- One of two crosspieces that carry a drone's cargo box on its landing skids.
- Datum: the crosspiece's middle, at the level of the box floor.
- Below: a saddle on each skid, at 302 mm to either side, its top 15 mm under the box floor. An M5 bolt passes down through saddle and skid tube.
- Above: M6 threads in the box floor at 225 mm to either side, reached from below. The box is 570 mm wide and must lie flat.
- Load: the two crosspieces stand 140 mm ahead of and 285 mm behind the cargo's centre, so the front one takes two thirds of 50 kg, 330 N.
- Outdoor use; every gram counts.
- 200 a year.

Saddle and floor leave exactly 15 mm, so I take 30 x 15 x 1.5 mm rectangular tube, sawn to 630 mm. That runs 13 mm past the skid bolts.

If the whole 330 N stood in the middle, the bending would be 330 x 604 / 4 = 50 N m. The section's 607 mm³ then sees 82 MPa, and 6061-T6 yields at about 275 MPa. A solid bar would be about three and a half times as heavy.

The skid bolts stand 17 mm outside the box, so heads on top wouldn't touch it, but a bolt tightened across both walls could crush the tube. So each bolt head passes through a wide hole in one wall and bears on the inside of the other: 11 mm holes in the top for the skid bolts, 13 mm holes underneath for the box bolts. Tightening then clamps a single wall and can't crush the tube. All the wide holes lie toward the ends, where the bending is small.

The model, in build123d:

```python
"""Bearer. Its underside lies on z = 0, so the box floor is at z = 15; x runs from skid to skid."""

from functools import cache
from build123d import *

ARCH_X = 302
BEARER_W = 30
BEARER_H = 15
BEARER_WALL = 1.5
BEARER_L = 630
BOX_BOLT_X = 225
CLEAR = {3: 3.4, 4: 4.5, 5: 5.5, 6: 6.6, 8: 9, 10: 11}
ON_FLOOR = (Align.CENTER, Align.CENTER, Align.MIN)
CUT = Mode.SUBTRACT


def both(*spots):
    return [(s * x, y) for x, y in spots for s in (1, -1)]


def rod(d, z0, z1, at=((0, 0),), on=Plane.XY, mode=Mode.ADD):
    with Locations(*[Location(on) * Pos(x, y, min(z0, z1)) for x, y in at]):
        Cylinder(d / 2, abs(z1 - z0), align=ON_FLOOR, mode=mode)


def bore(d, z0, z1, at=((0, 0),), on=Plane.XY):
    rod(d, z0, z1, at, on, CUT)


def slab(x0, x1, y0, y1, z0, z1, r=0, on=Plane.XY, mode=Mode.ADD):
    with BuildSketch(on.offset(min(z0, z1)), mode=Mode.PRIVATE) as plan:
        with Locations(((x0 + x1) / 2, (y0 + y1) / 2)):
            RectangleRounded(abs(x1 - x0), abs(y1 - y0), r) if r else Rectangle(abs(x1 - x0), abs(y1 - y0))
    extrude(plan.sketch, abs(z1 - z0), dir=on.z_dir, mode=mode)


BEARER_HOLES = [(5, ARCH_X, BEARER_H), (6, BOX_BOLT_X, 0)]  # the wide holes lie near the skids, where the bearer is bent least


@cache
def make_bearer():
    with BuildPart() as bearer:
        slab(-BEARER_W / 2, BEARER_W / 2, 0, BEARER_H, -BEARER_L / 2, BEARER_L / 2, 0, Plane.YZ)
        slab(BEARER_WALL - BEARER_W / 2, BEARER_W / 2 - BEARER_WALL, BEARER_WALL, BEARER_H - BEARER_WALL, -BEARER_L / 2, BEARER_L / 2, 0, Plane.YZ, CUT)
        for m, x, open_side in BEARER_HOLES:  # each head passes one wall and bears on the other
            bore(CLEAR[m], 0, BEARER_H, both((x, 0)))
            bore(2 * m + 1, BEARER_H / 2, open_side, both((x, 0)))
    return bearer.part


result = make_bearer()
```
